Design the right front side panel of a robot's torso skin. Its outer surface is given as data. One a robot, 100 a year.

Datum: the post's axis at shoulder height; x out to the robot's right, y to the rear, z up.
- At x = 80 it is bonded to the chest, belly and bottom panels. Chest and belly have inner ribs, 3 mm thick, with holes 5.3 mm wide at (y, z) = (−106, −160), (−116, −50), (−106, 15) and (−58, 68).
- At y = 0 it meets the rear half of the skin, which comes off for service. Three M3 screws come forward through that half at (x, z) = (98, 68), (110, −81) and (86, −204), and reach 4 mm past the joint.
- The shoulder passes through at y = z = 0, inside a collar 100.1 mm across. Its front half is bonded into this panel.
- The arm swings close by without touching. No machine load.

The rear half will come off many times, and screws cut straight into nylon would wear out. So each screw meets a brass insert, melted into a boss 10 mm across. The bosses run forward from the joint until they merge with the skin. Their holes are 4 mm wide and 8 deep: 4 for the insert, the rest as spare depth.

Four pegs, 5 mm across and 2.5 long, stand on the bonded edge and drop into the neighbours' holes. They hold the panel in place while the glue sets. A rib 3 mm thick behind that edge carries them and widens the bond.

The wall is 2.5 mm of printed PA12, painted. Pegs, bosses and a free surface come in one piece, without a mould. The half-round shoulder opening is 100.2 mm across, a close fit for the collar.

A field under the arm is sunk by 1 mm, which leaves 1.5 mm of wall there, and a crease runs out from the chest.

The part in CadQuery (millimetres):

```python
"""Front flank right. Here x runs to the robot's left and z up from the floor: the panel lies at negative x, and the shoulder's axis at z = 1110."""

import cadquery as cq

INSERT_D = 4
SHOULDER_Z = 1110
TORSO = [
    (885, (28, -78), (56, -76), (63, -69), (68, -58), (70, -53), (70, -10), (69, 30), (58, 54), (24, 57)),
    (885, (35, -97), (70, -95), (80, -86), (86, -70), (87, -65), (85, -10), (85, 39), (71, 66), (30, 69)),
    (903, (38, -111), (80, -108), (91, -100), (101, -84), (102, -79), (94, -14), (98, 46), (84, 77), (34, 80)),
    (932, (38, -114), (81, -111), (93, -102), (105, -83), (106, -78), (95, -16), (100, 47), (86, 79), (34, 82)),
    (990, (38, -121), (83, -118), (96, -107), (111, -80), (113, -75), (101, -18), (107, 48), (91, 83), (36, 86)),
    (1050, (38, -129), (85, -126), (100, -110), (124, -62), (127, -56), (123, -16), (122, 48), (101, 85), (38, 89)),
    (1094, (38, -133), (86, -129), (102, -110), (131, -64), (136, -52), (135, -12), (133, 46), (105, 85), (38, 90)),
    (1102, (38, -136), (86, -131), (103, -111), (131, -64), (136, -52), (135, -12), (133, 45), (105, 84), (38, 89)),
    (1110, (38, -131), (86, -126), (102, -107), (131, -63), (136, -51), (135, -11), (133, 44), (104, 83), (38, 88)),
    (1150, (36, -112), (83, -104), (100, -86), (124, -54), (131, -40), (134, -6), (129, 36), (100, 70), (36, 77)),
    (1182, (32, -90), (75, -77), (90, -60), (103, -41), (108, -28), (112, -3), (108, 24), (85, 54), (32, 62)),
    (1203, (26, -52), (61, -43), (73, -32), (81, -22), (85, -14), (87, 1), (85, 14), (67, 36), (26, 44)),
    (1209, (14, -24), (34, -20), (43, -15), (49, -10), (52, -6), (54, 1), (52, 7), (38, 17), (14, 21)),
]
SHELL_WALL = 2.5
PANEL_HALF = 80  # the printer takes no shell of the torso's width, so each half is bonded from two flanks and what lies between them: three panels in front, one at the back
SCOOP_DEPTH = 1  # of the sunk field under each arm, inside these lines (y, z)
SCOOP_FRONT = [(-30, 1100), (-45, 1088), (-62, 1074), (-73, 1056), (-83, 1022), (-91, 984), (-93, 940), (-97, 916)]
SCOOP_BACK = [(-88, 911), (-65, 914), (-47, 934), (-38, 962), (-33, 1000), (-27, 1036), (-16, 1075)]
FLANK_CREASE = [(-140, 1103), (-140, 1098), (-113, 1086), (-96, 1078), (-113, 1089)]  # runs out from the chest's crease, as deep as that field
PEG_D, PEG_L, PEGS = 5, 2.5, [(-106, 950), (-116, 1060), (-106, 1125), (-58, 1178)]  # locate the front flanks in the panels' ribs (y, z)
SEAM_RIB = [(-66, 895), (-98, 912), (-114, 1092), (-88, 1146), (-46, 1182), (0, 1194), (40, 1168), (72, 1108), (62, 915), (36, 895)]  # inner edge (y, z)
COLLAR_D = 100
SHELL_SCREWS = [(98, 1178), (110, 1029), (86, 906)]  # x, z
BOSS_D = 10


def smoothed(rows, steps, closed=False):
    """Points on the cubic B-spline that the rows control; an open one starts and ends on its first and last row."""
    beyond = lambda a, b: [2 * p - q for p, q in zip(a, b)]
    rows = [rows[-1], *rows, *rows[:2]] if closed else [beyond(rows[0], rows[1]), *rows, beyond(rows[-1], rows[-2])]
    spans = len(rows) - 3
    out = []
    for i in range(spans * steps + (not closed)):
        k = min(i // steps, spans - 1)
        t = i / steps - k
        weights = ((1 - t) ** 3, 3 * t**3 - 6 * t * t + 4, -3 * t**3 + 3 * t * t + 3 * t + 1, t**3)
        out.append([sum(w * v for w, v in zip(weights, column)) / 6 for column in zip(*rows[k : k + 4])])
    return out


def evened(rows, count):
    """So many rows at even steps along that B-spline; a loft through uneven ones bulges."""
    fine = smoothed(rows, 24)
    run = [0]
    for a, b in zip(fine, fine[1:]):
        run.append(run[-1] + max(abs(q - p) for p, q in zip(a, b)))
    return [next((row for row, r in zip(fine, run) if r >= run[-1] * k / (count - 1)), fine[-1]) for k in range(count)]


def inset(rings, wall):
    """The rings of a skin moved inward by the wall. The end rings stay flat, and move inward along the body as far."""
    last, out = len(rings) - 1, []
    for i, loop in enumerate(rings):
        middle = sum(loop, cq.Vector()) * (1 / len(loop))
        onward = (loop[0] - middle).cross(loop[len(loop) // 4] - middle).normalized()
        moved = []
        for k, point in enumerate(loop):
            along = onward if i in (0, last) else rings[i + 1][k] - rings[i - 1][k]
            inward = along.cross(loop[(k + 1) % len(loop)] - loop[k - 1]).normalized()
            moved.append(point + inward * wall + onward * {0: wall, last: -wall}.get(i, 0))
        out.append(moved)
    return out


def lofted(rings):
    """A solid through rings of points, which run anticlockwise about the way from the first ring to the last."""
    count, wires = len(rings[0]), []
    quarter = count // 4
    for loop in rings:
        way = lambda k: ((loop[(k + 1) % count] - loop[k - 1]) * 8 - (loop[(k + 2) % count] - loop[k - 2])) * (1 / 12)
        edges = [
            cq.Edge.makeSpline(
                (loop * 2)[k : k + quarter + 1],
                tangents=[way(k), way((k + quarter) % count)],
                parameters=list(range(quarter + 1)),
                scale=False,
            )
            for k in range(0, count, quarter)
        ]
        wires.append(cq.Wire.assembleEdges(edges))
    return cq.Solid.makeLoft(wires)


def hull_rings(rows):
    net = evened([[z, *(v for point in half for v in point)] for z, *half in rows], 3 * len(rows))
    halves = [(z, list(zip(flat[::2], flat[1::2]))) for z, *flat in net]
    return [[cq.Vector(x, y, z) for x, y in smoothed([(-x, y) for x, y in half[::-1]] + half, 2, closed=True)] for z, half in halves]


def hull(wall=0):
    """The torso's skin, or with a wall the room inside it."""
    rings = hull_rings(TORSO)
    return cq.Workplane(obj=lofted(inset(rings, wall) if wall else rings))


def torso_wall():
    """The shell on the left, with seam rib, bosses and the shoulder's opening."""
    rib = (
        cq.Workplane("YZ", origin=(PANEL_HALF - 3, 0, 0))
        .moveTo(-20, 1045)
        .rect(260, 350)
        .extrude(6)
        .cut(cq.Workplane("YZ", origin=(PANEL_HALF - 4, 0, 0)).polyline(SEAM_RIB).close().extrude(8))
    )
    bosses = cq.Workplane("XZ", origin=(0, 110, 0)).pushPoints(SHELL_SCREWS).circle(BOSS_D / 2).extrude(260)
    shoulder = cq.Workplane("YZ", origin=(105, 0, SHOULDER_Z)).circle((COLLAR_D + 0.2) / 2).extrude(45)
    room = hull(SHELL_WALL).cut(rib.union(bosses))
    return hull().cut(room).cut(shoulder)


def scoop():
    return (
        cq.Workplane("YZ", origin=(PANEL_HALF + 4, 0, 0))
        .moveTo(*SCOOP_FRONT[0])
        .spline(SCOOP_FRONT[1:], includeCurrent=True)
        .lineTo(*SCOOP_BACK[0])
        .spline(SCOOP_BACK[1:], includeCurrent=True)
        .close()
        .extrude(70)
        .cut(hull(SCOOP_DEPTH))
    )


def crease():
    """From side to side, so that it ends clear of the torso."""
    return (
        cq.Workplane("YZ", origin=(-150, 0, 0))
        .polyline(FLANK_CREASE)
        .close()
        .extrude(300)
        .cut(hull(SCOOP_DEPTH))
    )


def make_front_flank():
    """The left one."""
    share = cq.Workplane("XY").box(70, 150, 350, centered=False).translate((PANEL_HALF, -150, 870))
    inserts = cq.Workplane("XZ").pushPoints(SHELL_SCREWS).circle(INSERT_D / 2).extrude(8)
    pegs = cq.Workplane("YZ", origin=(PANEL_HALF - PEG_L, 0, 0)).pushPoints(PEGS).circle(PEG_D / 2).extrude(PEG_L + 1)
    return (
        torso_wall()
        .intersect(share)
        .cut(scoop())
        .cut(inserts)
        .cut(crease())
        .union(pegs)
    )


result = make_front_flank().mirror("YZ")
```
